- Last gear and output shaft of a steering servo; heights are above the servo's underside, on the gear's axis.
- Driven by a 9-tooth pinion: module 0.4, 20°, shift +0.4, 10.2 mm away, z 18.3 to 23.9. Reduction 4.67.
- Lower bearing 6 x 13 x 3.5 at z 18.4 to 21.9, inner ring on a fixed boss. Upper bearing 6 x 10 x 2.5 at z 26.7 to 29.2, outer ring fixed. A 5 x 1 O-ring seals above it.
- Horn: 25-tooth spline, 5.9 mm, M3 screw, shaft end at z 35.
- Sensor shaft from below: split, 2.0 mm across flats, z 21.9 to 24.3; no backlash.
- Fixed stop faces at ±105° from neutral, radius 5.4 to 7.5, z 23.8 to 25.8, must stop it at ±90°.
- A 13.56 mm wheel turns 10.2 mm away, z 23.9 to 25.7.
- 2.45 N m, 123 N horn pull. 5,000 a year.

Wheel, shaft, spline and stop are one piece of 16MnCr5, so no joint has to carry 2.45 N m. It is turned from both ends and milled, and the wheel is hobbed. The spline is shaped: the groove below it is 1.3 mm wide, and even a 16 mm hob needs about 2 mm to run out, so it would cut into the upper bearing's journal. The piece is then case-hardened, and its bearing seats are ground.

The wheel has 42 teeth on a 5.2 mm face. At 292 N the roots see about 470 MPa. The lower bearing presses into a 12.99 mm seat inside the wheel, which saves its height and leaves 1.2 mm under the teeth.

Above, a 6.5 mm neck passes the neighbouring wheel by 0.17 mm. The upper bearing slips over the spline onto a 5.99 mm journal. The O-ring groove, 5 mm across round the M3 thread, is the shaft's weakest section: about 115 MPa in torsion.

A slot 1.92 mm wide squeezes the sensor's split shaft, which removes its backlash. The stop is a lug 30° wide and 2 mm high, so its flanks meet the faces at 90°. Fillets of 2.6 mm blend it into the shaft.

The part in CadQuery (millimetres):

```python
"""Output gear. Drawn at its height in the servo, at neutral."""

import math
import cadquery as cq

LEAD_IN = 0.3
THIN_LEAD_IN = 0.15


class Gear:
    def __init__(self, module, teeth, shift, addendum=1):
        self.module = module
        self.teeth = teeth
        self.shift = shift
        self.addendum = addendum

    @property
    def pitch_r(self):
        return self.module * self.teeth / 2

    @property
    def base_r(self):
        return self.pitch_r * math.cos(math.radians(PRESSURE_ANGLE))

    @property
    def tip_r(self):
        return self.pitch_r + self.module * (self.addendum + self.shift)

    @property
    def root_r(self):
        return self.pitch_r - self.module * (1.25 - self.shift)


PRESSURE_ANGLE = 20
SHIFT = 0.4
BACKLASH = 0.012
OUTPUT_WHEEL = Gear(0.4, 42, -SHIFT)
HUB_BEVEL = 0.1

UPPER_BEARING_WIDTH = 2.5  # MR106
LOWER_BEARING_WIDTH = 3.5  # 686: bears 440 N at rest, and takes 360 N at most from the last mesh and the horn
OUTPUT_Z, OUTPUT_FACE = 18.3, 5.2
COLLAR_D, COLLAR_H, NECK_D, SEAT_Z = 7.1, 0.2, 6.5, 26.7
JOURNAL_D, HOUSING_D = 5.99, 12.99  # the upper bearing slips on by hand; the lower one is pressed into the gear
ORING_BORE = 5
GLAND_W = 1.3
SPLINE_TEETH, SPLINE_D, SPLINE_ROOT_D, SPLINE_LAND, SPLINE_ROOT_LAND = 25, 5.9, 5.35, 0.12, 0.08  # 25T servo horn spline, with V teeth
SPLINE_TOP_Z, SPLINE_BEVEL = 35, 0.45
M3, M3_CORE, M3_THREAD, M3_DRILLED, M3_MOUTH = 3, 2.5, 5.5, 7, 3.6
LOWER_SEAT_Z, RELIEF_D, RELIEF_H = 18.4, 11, 0.3
KEY_L, KEY_W, KEY_DEPTH = 4.4, 1.92, 2.4  # springs the potentiometer's split shaft in: no backlash, and it slides out with 2 N
LUG_R, LUG_H, LUG_ANGLE, LUG_FILLET = 6.7, 2, 30, 2.6  # end stop, in one piece with the gear
WHEEL_TOP_Z, GLAND_Z, LOWER_TOP_Z = OUTPUT_Z + OUTPUT_FACE, SEAT_Z + UPPER_BEARING_WIDTH, LOWER_SEAT_Z + LOWER_BEARING_WIDTH


def polar(r, angle):
    return r * math.cos(math.radians(angle)), r * math.sin(math.radians(angle))


def level(z):
    return cq.Workplane("XY", origin=(0, 0, z))


def half_tooth(gear, r, thinned):
    """Half the angle, in degrees, that a tooth fills at radius r."""
    a = math.radians(PRESSURE_ANGLE)
    b = math.acos(min(1, gear.base_r / r))
    thick = gear.module * (math.pi / 2 + 2 * gear.shift * math.tan(a)) - thinned
    return math.degrees(thick / (2 * gear.pitch_r) + math.tan(a) - a - math.tan(b) + b)


def teeth(gear, z, thinned=BACKLASH):
    """A gear's outline, with its first tooth on +x: two involutes, a land and a round root, patterned."""
    start, pitch = max(gear.root_r + 0.25 * gear.module, gear.base_r), 360 / gear.teeth
    radii = [start + (gear.tip_r - start) * f for f in (0, 0.15, 0.4, 0.7, 1)]
    flank = [(r, half_tooth(gear, r, thinned)) for r in radii]
    outline = level(z).moveTo(*polar(start, -flank[0][1]))
    for k in range(gear.teeth):
        middle = k * pitch
        right = [polar(r, middle - half) for r, half in flank]
        left = [polar(r, middle + half) for r, half in reversed(flank)]
        outline = (
            outline.spline(right[1:], includeCurrent=True)
            .threePointArc(polar(gear.tip_r, middle), left[0])
            .spline(left[1:], includeCurrent=True)
            .threePointArc(polar(gear.root_r, middle + pitch / 2), polar(start, middle + pitch - flank[0][1]))
        )
    return outline.close()


def serrations():
    """Corners of the spline's straight-flanked teeth, the first of which stands on +x."""
    tip, root, pitch = math.degrees(SPLINE_LAND / SPLINE_D), math.degrees(SPLINE_ROOT_LAND / SPLINE_ROOT_D), 360 / SPLINE_TEETH
    tooth = ((SPLINE_D, -tip), (SPLINE_D, tip), (SPLINE_ROOT_D, pitch / 2 - root), (SPLINE_ROOT_D, pitch / 2 + root))
    return [polar(d / 2, k * pitch + angle) for k in range(SPLINE_TEETH) for d, angle in tooth]


def sector(z, r, angle):
    """Symmetric about +x."""
    rim = [polar(r, side * angle / 2) for side in (-1, 0, 1)]
    return level(z).moveTo(0, 0).lineTo(*rim[0]).threePointArc(rim[1], rim[2]).close()


def on_circle(edge, r):
    c = edge.Center()
    return abs(math.hypot(c.x, c.y) - r) < 0.01 and abs(c.y) > 0.01


def stop_lug(hub_d, height):
    """The output gear's lug, blended into the shaft."""
    hub = level(WHEEL_TOP_Z).circle(hub_d / 2).extrude(height)
    return (
        sector(WHEEL_TOP_Z, LUG_R, LUG_ANGLE)
        .extrude(height)
        .union(hub)
        .edges("|Z")
        .filter(lambda e: on_circle(e, hub_d / 2))
        .fillet(LUG_FILLET)
    )


def turned(points):
    """A solid of revolution about z, from the (r, z) corners of its half section."""
    return cq.Workplane("XZ").polyline(points).close().revolve(360, (0, 0, 0), (0, 1, 0))


def tapped(d, core, thread, drilled, mouth):
    """A blind tapped hole with a countersunk mouth, that goes down from z = 0."""
    point = core / 2 / math.tan(math.radians(70))
    return turned([(0, 0), (0, -drilled - point), (core / 2, -drilled), (core / 2, -thread), (d / 2, -thread),
                   (d / 2, -(mouth - d) / 2), (mouth / 2, 0)])


spline_z, key_z = GLAND_Z + GLAND_W, LOWER_TOP_Z + RELIEF_H

# spline, with a bevel at its end
gear = level(spline_z).polyline(serrations()).close().extrude(SPLINE_TOP_Z - spline_z)
r = SPLINE_D / 2 - SPLINE_BEVEL
gear = gear.cut(turned([(r, SPLINE_TOP_Z), (r + 1, SPLINE_TOP_Z - 1), (r + 1, SPLINE_TOP_Z)]))

# neck, journal and O-ring groove
r = JOURNAL_D / 2
gear = gear.union(turned([
    (0, WHEEL_TOP_Z), (COLLAR_D / 2, WHEEL_TOP_Z), (COLLAR_D / 2, WHEEL_TOP_Z + COLLAR_H), (NECK_D / 2, WHEEL_TOP_Z + COLLAR_H),
    (NECK_D / 2, SEAT_Z), (r, SEAT_Z), (r, GLAND_Z - HUB_BEVEL), (r - HUB_BEVEL, GLAND_Z),
    (ORING_BORE / 2, GLAND_Z), (ORING_BORE / 2, spline_z), (0, spline_z),
]))
gear = gear.union(teeth(OUTPUT_WHEEL, OUTPUT_Z).extrude(OUTPUT_FACE))

# stop lug
for hub_d, height in ((COLLAR_D, COLLAR_H), (NECK_D, LUG_H)):
    gear = gear.union(stop_lug(hub_d, height))

# thread for the horn screw
gear = gear.cut(tapped(M3, M3_CORE, M3_THREAD, M3_DRILLED, M3_MOUTH).translate((0, 0, SPLINE_TOP_Z)))

# seat of the lower bearing, and the slot that turns the potentiometer
r = HOUSING_D / 2
gear = gear.cut(turned([
    (0, OUTPUT_Z), (r + LEAD_IN, OUTPUT_Z), (r, OUTPUT_Z + LEAD_IN), (r, LOWER_TOP_Z), (RELIEF_D / 2, LOWER_TOP_Z),
    (RELIEF_D / 2, key_z), (0, key_z),
]))
gear = gear.cut(level(key_z).slot2D(KEY_L, KEY_W).extrude(KEY_DEPTH))
slot_mouth = cq.selectors.BoxSelector((-KEY_L, -KEY_L, key_z - 0.1), (KEY_L, KEY_L, key_z + 0.1), boundingbox=True)
gear = gear.edges(slot_mouth).chamfer(THIN_LEAD_IN)

result = gear
```
